Inside a surge protector's base, a pivoted piece must tell a microswitch whether a healthy cartridge is plugged in. Coordinates run from the middle of the foot plane. It turns on a 1.8 mm pin along x at y -22.5, z 14.4, which stands on a wall at x 5.2 and ends at x 7.8. A healthy cartridge holds it down at y -8.2, z 19.6, through a floor slot at x 4.8 to 7.9, y -10.4 to -6.9; otherwise a 2.8 mm spring at x 4.8, y -9.2 lifts it with 1.5 N from z 12.4. The floor's underside, at z 16.2, limits the rise; toward the pin it curves up, to about z 17 right above it. The switch's 1.6 mm button, at x 1.5, z 5.85, is held in at y -25.7 and must come out at least 0.95 mm to change over. The side wall is at x 8.2. 50,000 a year, up to 70 °C.

The slot and the button lie on different sides of the pin, which calls for a bell crank. One arm reaches 14.3 mm to the finger, and the other drops 8.55 mm to the button.

From the held position the lever turns 9.8 degrees before its pad meets the floor above. The finger rises about 2.4 mm and the button comes out 1.5 mm, which is 0.5 more than the switch needs.

Glass-filled PBT keeps the long arm stiff and its size steady in damp air. The arms are flat plates 1.7 thick with one common flat back, so all the shape lies in one mould half. The hub is bored 2.0 for the 1.8 pin. A wider pad under the finger sits on the spring, and a 2 mm round peg reaches across to x 0.7, so it covers the button's full width.

The part in build123d (millimetres):

```python
"""Signal lever. A bell crank: a healthy cartridge holds its finger down, and its paddle presses the switch"""

from build123d import *

DRAFT = 0.5
PLAY = 0.2  # between moulded pieces
TROUGH_X = (4.2, 5.3)
LEVER_Y, LEVER_Z, LEVER_PIN, LEVER_X = -22.5, 14.4, 1.8, (5.9, 7.6)
FINGER_X = 5
FINGER_Y = -8.2
FINGER_W = 1.8
FINGER_Z = 19.6
PAD_Y = (-11.3, FINGER_Y + FINGER_W / 2)
PAD_Z = (12.4, 13.6)
BOARD_Z = 2.4
BOARD_T = 0.8
BOARD_TOP = BOARD_Z + BOARD_T
SWITCH_T = 5.3
BUTTON_X = 1.5
BUTTON_D = 1.6
BUTTON_Y = -25.7
BUTTON_Z = BOARD_TOP + SWITCH_T / 2
PLANES = {"x": Plane.YZ, "y": Plane.XZ, "z": Plane.XY}


def rect(u, v, r=0):
    """A rectangle's corners; u and v are (from, to), or one number for both sides of the middle."""
    (u0, u1), (v0, v1) = (sorted(s) if isinstance(s, tuple) else (-s, s) for s in (u, v))
    return [(u0, v0, r), (u1, v0, r), (u1, v1, r), (u0, v1, r)]


def about(middle, half):
    return (middle - half, middle + half)


def pad(axis, start, end, outline, taper=DRAFT, mode=Mode.ADD):
    """Sketches corners (u, v, radius) across an axis and extrudes them from start to end, narrowing by the draft."""
    way = Vector(*(float(axis == a) for a in "xyz"))
    area = sum(a[0] * b[1] - a[1] * b[0] for a, b in zip(outline, outline[1:] + outline[:1]))
    with BuildSketch(Plane(way * start, PLANES[axis].x_dir, PLANES[axis].z_dir)) as sketch:
        Polygon(*[p[:2] for p in outline[::1 if area > 0 else -1]], align=None)  # anticlockwise, also when mirrored
        for u, v, r in (p for p in outline if p[2:] and p[2]):
            fillet(sketch.vertices().sort_by_distance((u, v, 0))[0], r)
    return extrude(sketch.sketch, amount=abs(end - start), dir=way * (end - start), taper=taper, mode=mode)


def boss(axis, start, end, at, d, taper=DRAFT, mode=Mode.ADD):
    """The same for a circle."""
    way = Vector(*(float(axis == a) for a in "xyz"))
    with BuildSketch(Plane(way * start, PLANES[axis].x_dir, PLANES[axis].z_dir)) as sketch:
        with Locations(at):
            Circle(d / 2)
    return extrude(sketch.sketch, amount=abs(end - start), dir=way * (end - start), taper=taper, mode=mode)


def bore(axis, start, end, at, d, taper=DRAFT):
    return boss(axis, start, end, at, d, taper, Mode.SUBTRACT)


x0, x1 = LEVER_X
y0, y1 = about(FINGER_Y, FINGER_W / 2)
with BuildPart() as lever:
    boss("x", x1, TROUGH_X[1] + PLAY, (LEVER_Y, LEVER_Z), LEVER_PIN + 2.2, 0)
    pad("x", x1, x0, [(LEVER_Y, LEVER_Z - 1.3), (PAD_Y[0], PAD_Z[0]), (y0, PAD_Z[0]), (y0, PAD_Z[1]), (PAD_Y[0], PAD_Z[1]), (LEVER_Y, LEVER_Z + 1.3)], 0)
    pad("x", x1, FINGER_X - 2, rect(PAD_Y, PAD_Z))
    pad("x", x1, FINGER_X, [(y0, PAD_Z[0] + 0.5), (y1, PAD_Z[0] + 0.5), (y1, FINGER_Z, 0.8), (y0, FINGER_Z, 0.8)], 0)
    pad("x", x1, x0, [(LEVER_Y - 1.6, LEVER_Z), (BUTTON_Y + 0.3, BUTTON_Z), (BUTTON_Y + 1.7, BUTTON_Z), (LEVER_Y + 1.2, LEVER_Z)], 0)
    boss("x", x1, BUTTON_X - BUTTON_D / 2, (BUTTON_Y + 0.95, BUTTON_Z), 2)
    bore("x", x1, TROUGH_X[1], (LEVER_Y, LEVER_Z), LEVER_PIN + PLAY, 0)

result = lever.part
```
